When a drone is folded, one 32 mm arm tube hangs beside each 25 mm landing leg and has to be kept there. At the holding point the two axes are 57.9 mm apart and splay by 3.5° in their common plane. The arm swings in from the side away from the leg. If the drone is laid on its side, the arm pulls with 19 N at this point; a person must still free it with one hand, at no more than 80 N. The part may be slid on over the leg's open end before the leg is assembled. It lives outdoors and must not scratch the tubes. Yearly need: 400.

Snapping on and off by hand asks for a springy part that is kind to the tubes, so I mould it in a hard grade of TPU. A closed ring with a 4 mm wall slides on to the leg and is bonded there. A 5 mm web joins it to open jaws, 57.9 mm out and facing away from the leg.

The jaws fit the 32 mm tube, with a 27 mm mouth, so the lips spread by 5 mm in all as the tube passes. They are 7 mm thick. I estimate release at about 50 N, between the two limits, and that has to be tested. Lips flared at 30° guide the tube in. The clip is 16 mm high; over that length the 3.5° splay amounts to 1 mm, which the plastic takes up. All walls run one way with 0.5° of draft, so a plain two-part mould does.

The part in CadQuery (millimetres):

```python
"""Leg clip."""

import math
import cadquery as cq

WHEELBASE = 1650
ARM_Z = 650  # tube axes above the floor: the folded motors hang 16 clear of it
ARM_LENGTH = 578  # from the split of the folding joint to the rotor axis
PLATE_T = 3
PLATE_GAP = 48
LOWER_Z = ARM_Z - PLATE_GAP / 2 - PLATE_T  # underside of the lower plate
KNUCKLE_R = 5
PIN_X = KNUCKLE_R
PIN_Z = -15
SIDE_FOLD = 80
TUBE_D = 32
JAW_WALL, JAW_MOUTH, JAW_FLARE, JAW_DRAFT = 7, 27, 30, 0.5
LEG_CLIP_H, LEG_CLIP_X, LEG_CLIP_WALL = 16, 385, 4  # LEG_CLIP_X: along the arm
SKID_X = 332
LEG_D = 25
LEG_ANGLE = 13.5
SKID_CAP = (37, 57, 6)  # diameter, length, end wall
SKID_Z = SKID_CAP[0] / 2
LEG_SPAN = (LOWER_Z - SKID_Z) / math.cos(math.radians(LEG_ANGLE))
LEG_TOP_X = SKID_X - LEG_SPAN * math.sin(math.radians(LEG_ANGLE))

ROOT = cq.Location((WHEELBASE / 2 - ARM_LENGTH, 0, ARM_Z))
LEG_TOP = cq.Location((LEG_TOP_X, 0, LOWER_Z), (0, -LEG_ANGLE, 0))
LEG_CLIP_AT = (
    LEG_TOP.inverse
    * ROOT
    * cq.Location((PIN_X, 0, PIN_Z), (0, SIDE_FOLD, 0))
    * cq.Location((LEG_CLIP_X - PIN_X, 0, -PIN_Z))
).toTuple()[0]  # a folded side tube, from the leg


def jaws(height):
    """A ring round the arm's tube, open toward +X, with flared lips."""
    outside, lip = TUBE_D / 2 + JAW_WALL, math.sqrt(TUBE_D ** 2 - JAW_MOUTH ** 2) / 2 + 1.5
    half = [
        (0, JAW_MOUTH / 2),
        (lip, JAW_MOUTH / 2),
        (lip + outside, JAW_MOUTH / 2 + outside * math.tan(math.radians(JAW_FLARE))),
    ]
    mouth = [(x, -y) for x, y in half] + half[::-1]
    profile = (
        cq.Sketch()
        .circle(outside)
        .circle(TUBE_D / 2, mode="s")
        .polygon(mouth + mouth[:1], mode="s")
        .vertices(">X")
        .fillet(1.5)
        .reset()
    )
    return cq.Workplane("XY").placeSketch(profile).extrude(height, taper=JAW_DRAFT)


reach = round(LEG_CLIP_AT[0], 1)
web = (
    cq.Workplane("XY")
    .rect(reach - TUBE_D / 2 - JAW_WALL / 2, LEG_CLIP_WALL + 1, centered=(False, True))
    .extrude(LEG_CLIP_H, taper=JAW_DRAFT)
)
bore = cq.Workplane("XY").circle(LEG_D / 2 + 0.05).extrude(LEG_CLIP_H, taper=-JAW_DRAFT)
clip = (
    cq.Workplane("XY")
    .circle(LEG_D / 2 + LEG_CLIP_WALL)
    .extrude(LEG_CLIP_H, taper=JAW_DRAFT)
    .union(web)
    .cut(bore)
    .union(jaws(LEG_CLIP_H).translate((reach, 0, 0)))
)

result = clip
```
